Design the cup that closes a small wheel gearbox and carries its output. Datum: mounting face z = 0, gearbox axis, x toward the output shaft, gears at negative z.

- Mounting plate: 3.4 mm holes on a 31 mm circle, every 60° from 30°, and a 12.4 mm wide slot for a boss.
- Output bush at x = 7: body 9 x 9, flange 12 x 1 on the gear side, outer end at z = 6.5.
- Two 3 mm gear pins end at z = −2 (x −1.32, y 8.65) and −6 (−5.86, −1.09). Their gears reach −4.5 and −10.5 and need 0.3 float.
- Output gear: 18.6 across, z −4.65 to −9.65.
- Largest wheel on the longer pin: 16.1 across, z −10.7 to −13.9 before float. It reaches 16.8 from the gearbox axis.
- Base plate: 35.57 spigot, shoulder at −22.4, M2 threads on a 30 mm circle at 50°, 170° and 290°.

The bush takes 250 N from the wheel. Stay within 20 mm of the axis. Greased, indoors. 12,000 a year.

The gear centres depend on this part, so I want a casting that needs little cutting, with every seat that matters cut in one clamping. Zinc die casting gives a thin wall, a 3 mm face and the posts in one shot. The wall is 0.8 mm at the rim once that is bored. Outside it is 37.2 across.

Two posts reach down from the face to z = −4.2 and −10.2. They stop the gears with 0.3 of float, and their ends are reamed 3.03 to hold the pins. They are 4.8 across at the tip and thicken toward the face for draft.

The boss is 12 across and 6.5 long. The bush is pressed in from inside until its flange seats in a 12.5 spot face, so the shaft's outward thrust can't push it out.

A register bored to 35.6 centres the cup on the base with 0.03 of play. Six M3 threads go through the face, and three counterbores sink the heads of the closing screws below it, clear of the mounting plate.

The part in OpenSCAD (millimetres):

```openscad
// Gearbox housing. The bored register centres it on the base and the gear pins clock it; all its seats are cut in one set-up.

$fn = 96;
CUP_FN = 240;
ARC_STEPS = 10;
eps = 0.01;

OUTER_DRAFT = 1.2;
GEARBOX_D = 37.2;
GEARBOX_LENGTH = 24;
FACE_WALL = 3;
CUP_WALL = 1.1;
CUP_DRAFT = 0.6;
ROOM_DRAFT = 1.3;
BOSS_DRAFT = 3;
CUP_RADIUS = 0.4;
FACE_CIRCLE = 31;
FACE_HOLES = [30:60:330];
OFFSET = 7;
BOSS_D = 12;
BOSS_LENGTH = 6.5;
TIE_CIRCLE = 30;
TIE_ANGLES = [50, 170, 290];
TIE_SINK = 1.9;
TIE_HEAD_ROOM = 4.3;
M2_CLEAR = 2.3;
BASE_THICK = 3;
BASE_LIP = 1.6;
REGISTER_D = 35.6;
PIN_POST_D = 4.8;
BUSH_OD = 9;
BUSH_LENGTH = 10;
BUSH_FLANGE = 1;
SPOT_FACE_D = 12.5;
MODULE = 0.5;
MOTOR_TEETH = 10;
PINION_TEETH = 12;
OUTPUT_TEETH = 36;
// Gears by level
FIRST = 0;
SECOND = 1;
THIRD = 2;
WHEEL_TEETH = [25, 31, 31];
WHEEL_WIDTH = [2.2, 2.8, 3.2];
PINION_WIDTH = [4.1, 4.1, 6.2];
GEAR_PIN_D = 3;
LONG_PIN = 22;
SHORT_PIN = 18;
SHORT_PIN_BEARING = 245;
SHIM = 0.3;
// wheel to wheel; to the casting; all that a gear or the shaft floats
LEVEL_GAP = 0.9;
END_GAP = 0.5;
END_PLAY = 0.3;
RUNNING_PLAY = 0.03;
LEAD_IN = 0.3;
// a blind reamed hole ends in a short step of its drill's size
REAMER_STOCK = 0.2;
REAMER_ROOM = 0.5;

function polar(radius, angle) = radius * [cos(angle), sin(angle)];
function centre_distance(teeth, mate) = MODULE * (teeth + mate) / 2;
function arc(centre, radius, from, to) =
    [for (i = [0:ARC_STEPS]) centre + polar(radius, from + (to - from) * i / ARC_STEPS)];

FACE_POINTS = [for (angle = FACE_HOLES) polar(FACE_CIRCLE / 2, angle)];
TIE_POINTS = [for (angle = TIE_ANGLES) polar(TIE_CIRCLE / 2, angle)];
OUTPUT_AT = [OFFSET, 0];
FIRST_STAGE = centre_distance(MOTOR_TEETH, WHEEL_TEETH[FIRST]);
LAST_STAGE = centre_distance(PINION_TEETH, OUTPUT_TEETH);
LONG_PIN_AT = polar(FIRST_STAGE,
    acos((pow(FIRST_STAGE, 2) + pow(OFFSET, 2) - pow(LAST_STAGE, 2)) / (2 * FIRST_STAGE * OFFSET)));
SHORT_PIN_AT = LONG_PIN_AT + polar(centre_distance(PINION_TEETH, WHEEL_TEETH[SECOND]), SHORT_PIN_BEARING);
GEAR_LENGTH = WHEEL_WIDTH + PINION_WIDTH;
BASE_TOP = BASE_THICK - GEARBOX_LENGTH;
FIRST_Z = BASE_TOP + END_GAP;
SECOND_Z = FIRST_Z + WHEEL_WIDTH[FIRST] + LEVEL_GAP;
THIRD_Z = FIRST_Z + GEAR_LENGTH[FIRST] + END_PLAY / 2 + SHIM;
// Each post's point, its end and its socket's floor
HOUSING_POSTS = [
    [LONG_PIN_AT, THIRD_Z + GEAR_LENGTH[THIRD] + END_PLAY / 2, LONG_PIN - GEARBOX_LENGTH + END_GAP],
    [SHORT_PIN_AT, SECOND_Z + GEAR_LENGTH[SECOND] + END_PLAY, SHORT_PIN - GEARBOX_LENGTH + END_GAP]
];
BUSH_SEAT_Z = BOSS_LENGTH - BUSH_LENGTH + BUSH_FLANGE;

socket = (GEAR_PIN_D + RUNNING_PLAY) / 2;

// A drafted boss on z = 0, with a fillet round its root and, if asked, a chamfer at its tip
module boss(root, length, draft, fillet, chamfer = 0) {
    tip = root - length * tan(draft);
    flare = root + fillet * (1 - sin(draft)) / cos(draft);
    rotate_extrude()
        polygon(concat(
            [[0, -eps], [flare, -eps]],
            arc([flare, fillet], fillet, 270, 180 + draft),
            chamfer > 0
                ? [[tip + chamfer * sin(draft), length - chamfer * cos(draft)], [tip - chamfer, length]]
                : [[tip, length]],
            [[0, length]]
        ));
}

module cup() {
    depth = GEARBOX_LENGTH - BASE_LIP;
    outside = GEARBOX_D / 2;
    mouth = GEARBOX_D / 2 - CUP_WALL;
    room = mouth - (depth - FACE_WALL) * tan(ROOM_DRAFT);
    corner = [room - CUP_RADIUS * (1 - sin(ROOM_DRAFT)) / cos(ROOM_DRAFT), -FACE_WALL - CUP_RADIUS];
    rotate_extrude($fn = CUP_FN)
        polygon(concat(
            [[0, 0], [0, -FACE_WALL]],
            arc(corner, CUP_RADIUS, 90, ROOM_DRAFT),
            [[mouth, -depth], [outside, -depth], [outside - depth * tan(CUP_DRAFT), 0]]
        ));
}

// The gearbox's cup before its seats are cut
module housing_casting() {
    difference() {
        union() {
            cup();
            translate(OUTPUT_AT)
                boss(BOSS_D / 2, BOSS_LENGTH, OUTER_DRAFT, LEAD_IN, CUP_RADIUS);
            // Posts that hold the pins' ends and keep the gears down
            for (post = HOUSING_POSTS) {
                height = -FACE_WALL - post[1];
                translate([post[0].x, post[0].y, -FACE_WALL])
                    mirror([0, 0, 1])
                        boss(PIN_POST_D / 2 + height * tan(BOSS_DRAFT), height, BOSS_DRAFT, CUP_RADIUS);
            }
        }
        for (point = TIE_POINTS)
            translate(point) {
                translate([0, 0, -FACE_WALL - 1])
                    cylinder(d = M2_CLEAR, h = FACE_WALL + 1 + eps);
                translate([0, 0, -TIE_SINK])
                    cylinder(d = TIE_HEAD_ROOM, h = TIE_SINK + eps);
            }
    }
}

// The bush's bore and lead-in, with the spot face for its flange below z = 0
module bush_seat() {
    rotate_extrude()
        polygon([
            [0, -BUSH_FLANGE],
            [SPOT_FACE_D / 2, -BUSH_FLANGE],
            [SPOT_FACE_D / 2, 0],
            [BUSH_OD / 2 + LEAD_IN, 0],
            [BUSH_OD / 2, LEAD_IN],
            [BUSH_OD / 2, BUSH_LENGTH],
            [0, BUSH_LENGTH]
        ]);
}

module pin_socket(depth) {
    drill = (GEAR_PIN_D - REAMER_STOCK) / 2;
    rotate_extrude()
        polygon([
            [0, -eps],
            [socket + LEAD_IN + eps, -eps],
            [socket, LEAD_IN],
            [socket, depth],
            [drill, depth],
            [drill, depth + REAMER_ROOM],
            [0, depth + REAMER_ROOM]
        ]);
}

module housing() {
    difference() {
        housing_casting();
        translate([0, 0, BASE_TOP + END_GAP - BASE_THICK])
            cylinder(d = REGISTER_D, h = BASE_THICK, $fn = CUP_FN);
        translate([OUTPUT_AT.x, OUTPUT_AT.y, BUSH_SEAT_Z])
            bush_seat();
        for (post = HOUSING_POSTS)
            translate([post[0].x, post[0].y, post[1]])
                pin_socket(post[2] - post[1]);
        for (point = FACE_POINTS)
            translate([point.x, point.y, -FACE_WALL - 1])
                cylinder(d = 3, h = FACE_WALL + 1 + eps);
    }
}

housing();
```
